We need 400 covers a year for the oil pocket of a vacuum pump. One fitter takes the cover off with hand tools to change the exhaust valves behind it. It also carries the oil sight glass.

The joint leans 13° from vertical. From the middle of its opening, x runs along the pump and y up the slope. The opening is 473 x 142 mm. The iron face round it spans x = ±250.5 and y = -96 to 108, under a 1 mm rubber gasket to be squeezed by a fifth. M8 threads lie at x = ±47, ±141 and ±235, in rows at y = -84 and 83.

The sight glass centres on x = 0, y = -3, with a clear view of 70 mm. Its ring has four M5 threads, open towards the cover, on a 45.5 mm radius at 45°. Behind the glass hangs a level plate with screw holes at x = ±44, y = -3.

Inside are oil at up to 80 °C and almost no pressure. Our iron foundry and machine shop are available.

With almost no pressure inside, the cover's task is to press the gasket evenly. The short ends have no screws between the two rows, which are 167 mm apart, so the plate must be stiff enough to seal there. It is 14 mm thick, and 501 x 198 x 14 mm of iron weighs about 10 kg, which one fitter can lift.

It is sand cast in iron with its sight hole, then drilled and milled. The inner face matches the joint at 501 x 204 mm, and the upper edge is bevelled by 41°. Twelve countersunk M8 holes match the body's threads.

The sight hole is 70 mm. Four 5.5 mm holes round it let the ring be screwed on from inside. The level plate's two M5 threads are blind: with the drill's point they go 11.7 mm deep and leave 2.3 mm of iron, so no oil can leak out along them.

The part in CadQuery (millimetres):

```python
"""Valve cover. The inner face lies at z = 0, and y = 0 lies 79 mm below the middle of the body's opening."""

from math import radians, tan
import cadquery as cq

REAR_Y, FRONT_Y = -244, 257
BODY_L = FRONT_Y - REAR_Y
COVER_LOW, COVER_HIGH, COVER_T, COVER_BEVEL = -17, 187, 14, 41
COVER_EDGE = COVER_HIGH - COVER_T * tan(radians(COVER_BEVEL))
COVER_SCREW_PITCH, COVER_SCREW_COUNT, COVER_SCREW_ROWS = 94, 6, (-5, 162)  # flush screws in a plain side, which must open for the valves
COVER_SCREWS = [(COVER_SCREW_PITCH * (k - (COVER_SCREW_COUNT - 1) / 2), up) for up in COVER_SCREW_ROWS for k in range(COVER_SCREW_COUNT)]
SIGHT_UP = 76
BEZEL_BORE = 70
BEZEL_SCREW_R = 45.5
LEVEL_SCREW_PITCH = 88
LEVEL_TAP = 8
PITCH = {4: 0.7, 5: 0.8, 6: 1, 8: 1.25, 10: 1.5, 12: 1.75, 16: 2}
CLEAR = {4: 4.5, 5: 5.5, 6: 6.6, 8: 9, 10: 11, 12: 13.5, 16: 17.5}
SUNK_HEAD = 2.24


def tap(d, depth):
    """A blind thread going up from the origin, drilled three pitches deeper."""
    core, floor = (d - PITCH[d]) / 2, depth + 3 * PITCH[d]
    return (
        cq.Workplane("XZ")
        .polyline([(0, 0), (d / 2, 0), (d / 2, depth), (core, depth), (core, floor), (0, floor + 0.6 * core)])
        .close()
        .revolve(360, (0, 0), (0, 1))
    )


cover = (
    cq.Workplane("YZ")
    .polyline([(COVER_LOW, 0), (COVER_HIGH, 0), (COVER_EDGE, COVER_T), (COVER_LOW, COVER_T)])
    .close()
    .extrude(BODY_L / 2, both=True)
    .faces(">Z")
    .workplane(origin=(0, 0, COVER_T))
    .pushPoints(COVER_SCREWS)
    .cskHole(CLEAR[8], SUNK_HEAD * 8, 90)
    .pushPoints([(0, SIGHT_UP)])
    .hole(BEZEL_BORE)
    .faces(">Z")
    .workplane(origin=(0, SIGHT_UP, COVER_T))
    .polarArray(BEZEL_SCREW_R, 45, 360, 4)
    .hole(CLEAR[5])
)

for i in (-1, 1):
    cover = cover.cut(tap(5, LEVEL_TAP).translate((i * LEVEL_SCREW_PITCH / 2, SIGHT_UP, 0)))

result = cover
```
